This part ties a van's wheelchair lift to the vehicle floor and carries its two towers. Sizes are in mm: x outward from the towers' upper arm pins, y across from the lift's middle, z up from the floor.

- Ten M10 carriage bolts: x = −54 and 210; y = 0, ±355, ±530.
- Welded tower plates stand at z = 28, from x = −24 outward, at y = ±444 and ±514.
- Under each tower plate a welded 10 mm rib fills the hat down to the floor, with openings for rod, hoses and cables.
- Behind each tower a folded back is welded to the inner flange, from x = −66 to −39 and from y = ±443 to ±515.
- A 10 mm latch rod runs below along y at x = 72, z = 12. Its bearings take M5 screws at x = 60 and 84, y = −31, 31 and 490. It turns upward at y = 531.
- The rod's pawl works up through this part at y = 0 and needs free way from x = 9 to 84 as it turns. Its toe, near x = 0 to 7, must stop against the underside.
- Hoses rise through 48 mm grommets at x = 138, y = ±479.
- Two plastic guides take M5 screws at x = 205, y = ±245. A pad switch is riveted at (160, −56), a hose clip at (112, −42) and (112, −58).
- The rated load pulls the inner bolt row up with 16 kN in all.
- Wet, salted floor; 2,000 a year.

The part has to lie flat on the floor at its bolts and yet leave a tunnel for rod and hoses. A hat section does both from one sheet: 5 mm S355 in its cold-forming grade, laser cut, folded four times and, once the towers are welded on, powder coated. The top stands at 28 mm, which leaves 23 mm clear below.

The inner bolts sit 21 mm from the fold. If 16 kN spreads evenly, the flange bends to 16,000 × 21 / (1,090 × 5² / 6) = 74 MPa. It is higher beside the towers, so it helps that the bolts at 355 and 530 stand on either side of them. Of each tower's 8 kN the bolt at 530 takes about 8 × 124 / 175 = 5.7 kN. The tower back is welded to the flange 15 mm from that bolt, and if the 45 mm wide flange between them took all of this, it would reach 5,700 × 15 / (45 × 5² / 6) = 456 MPa, over the steel's 355. The fold beside the bolt carries a share that is not worked out, so 74 MPa does not prove the flange: load a bolted-down base beyond 16 kN and look for a lasting bend at these bolts before release.

The bolt holes are 11 mm squares that hold the bolts' necks, so the nuts tighten from below. The pawl's window starts at x = 7 and leaves an edge for its toe to stop under. A notch in the right end lets the rod's lever come up. The switch's rivet hole is countersunk. The length of 1,090 mm leaves 15 mm beyond the last bolts.

CAD program (CadQuery, mm):

```python
"""Baseplate."""

import math

import cadquery as cq

ARM_Y = 479  # middle of each tower
BASE_L, BASE_H, BASE_T = 1090, 28, 5
BASE_X = (-78, -33, -24, 178, 187, 226)  # edges and folds of the hat section
BOLT_X, BOLT_Y, BOLT_SQUARE = (-54, 210), (-530, -355, 0, 355, 530), 11  # for M10 carriage bolts, DIN 603
GROMMET_X, GROMMET_D = 138, 48
GUIDE_X = 205
GUIDE_Y = 245
LOAD_SWITCH, SWITCH_SINK, SADDLE_RIVETS = (160, -56), 10, ((112, -42), (112, -58))
LATCH = (72, 12)
LATCH_BLOCK_Y = (-31, 31, 490)
LATCH_SCREWS = 12


def window(x, y, width, height):
    """A cutter for an opening with 3 mm corners."""
    return (
        cq.Workplane("XY")
        .box(width, height, BASE_H, centered=(True, True, False))
        .edges("|Z")
        .fillet(3)
        .translate((x, y, 0))
    )


# hat section, folded with an inside radius of one thickness
x0, x1, x2, x3, x4, x5 = BASE_X
rise = BASE_H - BASE_T
mitre = BASE_T / 2 * math.tan(math.atan2(rise, x2 - x1) / 2)
part = (
    cq.Workplane("XZ")
    .polyline(
        [
            (x0, 0),
            (x1 + mitre, 0),
            (x2 + mitre, rise),
            (x3 - mitre, rise),
            (x4 - mitre, 0),
            (x5, 0),
            (x5, BASE_T),
            (x4 + mitre, BASE_T),
            (x3 + mitre, BASE_H),
            (x2 - mitre, BASE_H),
            (x1 - mitre, BASE_T),
            (x0, BASE_T),
        ]
    )
    .close()
    .extrude(BASE_L / 2, both=True)
)
part = (
    part.edges("|Y")
    .edges(cq.selectors.BoxSelector((x0 + 1, -1, 1), (x5 - 1, 1, BASE_H - 1)))
    .fillet(BASE_T)
)
part = (
    part.edges("|Y and (<Z or >Z)")
    .edges(cq.selectors.BoxSelector((x0 + 1, -1, -1), (x5 - 1, 1, BASE_H + 1)))
    .fillet(2 * BASE_T)
)

part = part.cut(window(LATCH[0] - 26, 0, 78, 44)).cut(window(LATCH[0] - 2, BASE_L / 2, 30, 42))

result = (
    part.copyWorkplane(cq.Workplane("XY", origin=(0, 0, BASE_H)))
    .pushPoints([(x, y) for x in BOLT_X for y in BOLT_Y])
    .rect(BOLT_SQUARE, BOLT_SQUARE)
    .cutBlind(-BASE_H)
    .pushPoints([(GROMMET_X, -ARM_Y), (GROMMET_X, ARM_Y)])
    .hole(GROMMET_D)
    .pushPoints([(LATCH[0] + s * LATCH_SCREWS, y) for y in LATCH_BLOCK_Y for s in (-1, 1)])
    .hole(5.5)
    .pushPoints(SADDLE_RIVETS)
    .hole(5.2)
    .pushPoints([(GUIDE_X, -GUIDE_Y), (GUIDE_X, GUIDE_Y)])
    .hole(5)  # M5
    .pushPoints([LOAD_SWITCH])
    .cskHole(5.2, SWITCH_SINK, 90)
)
```
